On the nose of a drone, this panel fills the gap below a hinged hatch, carries the hatch's hinge and holds a small forward camera. Use the middle of the hinge axis as datum; that axis runs crosswise, in the body's outer surface.

The cowl's opening reaches 108 mm to each side and 41 mm down, and the panel is bonded to the cowl round it. The hatch's edge is 11 mm above the axis. Its two knuckles, 11 mm thick, span 50 to 100 mm on each side. In each sits a friction hinge with 1 N·m: a 7 mm barrel that reaches 107 mm out, and a fixed 5 mm pin that reaches 14 mm inward from the knuckle. The hatch opens 100° and needs a stop there. For this it has a finger on each side, 50 to 66 mm out; with the hatch open, the finger reaches 18 mm back from the axis, and its upper face is 5 mm above the axis. The camera's lens is 14 mm across, 19 mm below the axis, and needs a view of at least 45° to each side. Outdoor use; 100 a year.

Hinge lugs, camera seat and a curved skin in one piece would need a mould with slides. At 100 a year, sintered PA12 is the better answer.

The skin is 1.6 mm thick and lies on the cowl, overlapping its opening by 4 mm at each side for the bond. Behind it, inner lugs have 5.1 mm holes, 13.6 mm deep, for the glued pins. Outer lugs have 7.4 mm holes that support the barrels' ends but let them turn.

Each hinge's 1 N·m would twist a bare skin. A beam, 18 mm high, therefore runs from the rib behind each inner lug to a corner block beside the cowl's opening. The same ribs back the ledges that stop the hatch.

The camera looks through a square funnel. It widens from 17 to 40 mm over 9 mm, about 52° to each side.

The part in FreeCAD (millimetres):

```python
"""Nose panel. Holds the pilot's camera behind a square funnel, and the hatch's hinge pins.
Drawn in the drone's coordinates: X crosswise, Y forward, Z up. The middle of the hinge axis is at (0, 443, 553)."""

import math
import FreeCAD as App
import Part
from FreeCAD import Vector

GLUE_GAP = 0.1  # on the diameter of a glued pin
WALL = 1.6
PANEL_GAP = 0.3
BOND = 0.05
WAIST_Z = 484
SIDE_DRAFT = 3
BODY_ROWS = [(-450, 158, 616, 425, 0.97, 0.63), (-410, 159, 624, 412, 0.95, 0.62), (-340, 161, 638, 387, 0.92, 0.6), (-265, 163, 649, 363, 0.89, 0.56), (-190, 163, 655, 349, 0.86, 0.5),
             (-100, 163, 657, 345, 0.85, 0.47), (0, 163, 652, 345, 0.85, 0.47), (100, 163, 643, 345, 0.85, 0.47), (190, 163, 631, 350, 0.85, 0.47),
             (270, 162, 618, 362, 0.85, 0.47), (335, 161, 607, 380, 0.85, 0.5), (380, 160, 598, 401, 0.85, 0.52), (410, 156, 588, 420, 0.85, 0.55),
             (430, 149, 573, 438, 0.85, 0.6), (443, 139, 553, 453, 0.85, 0.65), (452, 124, 531, 466, 0.85, 0.7), (458, 106, 510, 476, 0.85, 0.75),
             (460, 96, 500, 480, 0.85, 0.8)]  # y, half width, top, bottom, fullness above and below
ARM_GAP_Y = 266
PANEL_HALF = 112
OPENING_HALF = 108
HATCH_FRONT_Z = 564
NOSE_PANEL_Z = 508
OPENING_Z = NOSE_PANEL_Z + 4
HATCH_AXIS = (443, 553)
HATCH_KNUCKLE_X = (50, 100)
HATCH_KNUCKLE_R = 5.5
HATCH_FINGER = (16, 18, 5)
HATCH_PIN_D, HATCH_PIN_L, HATCH_BARREL, HATCH_LUG_W = 5, 14, (7, 57), 16  # a friction hinge in each knuckle
FPV_Z, FPV_FLOOR_Y, FPV_WINDOW, FPV_LENS_D = 534, 437, 40, 14
X = Vector(1, 0, 0)
Y = Vector(0, 1, 0)
FAR = 800


def block(x0, x1, y0, y1, z0, z1):
    return Part.makeBox(abs(x1 - x0), abs(y1 - y0), abs(z1 - z0), Vector(min(x0, x1), min(y0, y1), min(z0, z1)))


def rounds(d, starts, way, length):
    """Cylinders that run from each start along the way."""
    return [Part.makeCylinder(d / 2, length, Vector(*start), way) for start in starts]


def prism(x, points, height):
    """A Y-Z outline at x, extruded along X."""
    corners = [Vector(x, y, z) for y, z in points]
    return Part.Face(Part.makePolygon(corners + corners[:1])).extrude(X * height)


def pad(y, x, z, width, length, radius):
    """A rounded rectangle in the X-Z plane at y."""
    corners = []
    for k, (i, j) in enumerate(((1, 1), (-1, 1), (-1, -1), (1, -1))):
        cx, cz = x + i * (width / 2 - radius), z + j * (length / 2 - radius)
        angles = [math.radians(90 * k + turn) for turn in (0, 45, 90)]
        corners.append([Vector(cx + radius * math.cos(a), y, cz + radius * math.sin(a)) for a in angles])
    edges = []
    for corner, following in zip(corners, corners[1:] + corners[:1]):
        edges.append(Part.Arc(*corner).toShape())
        edges.append(Part.LineSegment(corner[2], following[0]).toShape())
    return Part.Wire(edges)


def body_section(y, half, top, bottom, above, below):
    lean = math.tan(math.radians(SIDE_DRAFT))
    edges = []
    for z, full in ((top, above), (bottom, below)):
        for side in (1, -1):
            curve = Part.BezierCurve()
            curve.setPoles([Vector(side * half, y, WAIST_Z),
                            Vector(side * (half - lean * full * abs(z - WAIST_Z)), y, WAIST_Z + full * (z - WAIST_Z)),
                            Vector(side * (half - lean * abs(z - WAIST_Z)), y, z),
                            Vector(side * full * half, y, z),
                            Vector(0, y, z)])
            edges.append(curve.toShape())
    return Part.Wire(edges)


def skin(depth):
    """The body's solid, depth inside its outer face."""
    sections, last = [], len(BODY_ROWS) - 1
    for k, (y, *sizes, above, below) in enumerate(BODY_ROWS):
        before, after = BODY_ROWS[max(k - 1, 0)], BODY_ROWS[min(k + 1, last)]
        slopes = [(after[i] - before[i]) / (after[0] - before[0]) for i in (1, 2, 3)]
        back = depth if k in (0, last) else -depth * math.sin(math.atan(slopes[1]))
        sizes = [size - slope * back - way * depth * math.hypot(1, slope) for size, slope, way in zip(sizes, slopes, (1, 1, -1))]
        sections.append(body_section(y - back, *sizes, above, below))
    return Part.makeLoft(sections, True, False, False, 8)


def outside_of(depth, box):
    """What lies in the box and less than depth under the skin."""
    return block(*box).cut(skin(depth))


LID_IN = -BOND
LID_OUT = -BOND - WALL
PIN_END_X = OPENING_HALF - PANEL_GAP

(y, z), (x0, x1), (finger_w, finger_l, finger_t) = HATCH_AXIS, HATCH_KNUCKLE_X, HATCH_FINGER
half = FPV_WINDOW / 2
panel = outside_of(LID_IN, (-PANEL_HALF, PANEL_HALF, ARM_GAP_Y, FAR, NOSE_PANEL_Z, HATCH_FRONT_Z - PANEL_GAP))
blocks = [block(-half - 2, half + 2, FPV_FLOOR_Y - 3, FAR, FPV_Z - half - 1.5, FPV_Z + half + 2)]
for side in (1, -1):
    blocks += [
        block(side * (x0 - HATCH_LUG_W), side * (x0 - 0.4), y - finger_l - 2, FAR, z - 4, z + 2 * finger_t),
        prism(side * (x0 - 5) - 2, [(y - finger_l - 2, z - 4), (y + 6, OPENING_Z + 3), (FAR, OPENING_Z + 3), (FAR, z - 4)], 4),  # rib under the stop
        block(side * (x1 - 8), side * PIN_END_X, y - 10, FAR, z - 20, z + 2 * finger_t),
        block(side * (x0 - 5), side * PIN_END_X, y, FAR, OPENING_Z + 3, z - 20),  # a beam leads the hinge's torque from that rib to the cowl
    ]
panel = panel.multiFuse(blocks).removeSplitter()
panel = panel.common(skin(LID_OUT)).removeSplitter()

for side in (1, -1):
    lugs = []
    for start, end in ((x0 - HATCH_LUG_W, x0 - 0.4), (x1 + 0.4, PIN_END_X)):
        lugs += rounds(2 * HATCH_KNUCKLE_R, [(side * start, y, z)], X * side, end - start)
    panel = panel.multiFuse(lugs).removeSplitter()
    panel = panel.cut(block(side * (x0 - 0.4), side * (x1 + 0.4), y - 20, FAR, z - HATCH_KNUCKLE_R - 0.5, FAR))
    panel = panel.fuse(block(side * (x0 - 1), side * (x0 + finger_w), y - finger_l - 2, y - 12.5, z + finger_t, z + 2 * finger_t)).removeSplitter()
    panel = panel.cut(block(side * PIN_END_X, side * FAR, y - 20, FAR, z - HATCH_KNUCKLE_R, z + HATCH_KNUCKLE_R))
    for hole in (rounds(HATCH_BARREL[0] + 0.4, [(side * x1, y, z)], X * side, PIN_END_X - x1)
                 + rounds(HATCH_PIN_D + GLUE_GAP, [(side * x0, y, z)], X * -side, HATCH_PIN_L)):
        panel = panel.cut(hole)

funnel = Part.makeLoft([pad(FPV_FLOOR_Y, 0, FPV_Z, FPV_LENS_D + 3, FPV_LENS_D + 3, 2),
                        pad(FPV_FLOOR_Y + 9, 0, FPV_Z, FPV_WINDOW, FPV_WINDOW, 2),
                        pad(FPV_FLOOR_Y + 30, 0, FPV_Z, FPV_WINDOW, FPV_WINDOW, 2)], True, True)
panel = panel.cut(funnel)
for hole in rounds(FPV_LENS_D + 0.2, [(0, FPV_FLOOR_Y, FPV_Z)], Y * -1, 3):
    panel = panel.cut(hole)

result = panel.removeSplitter()
Part.show(result)
```
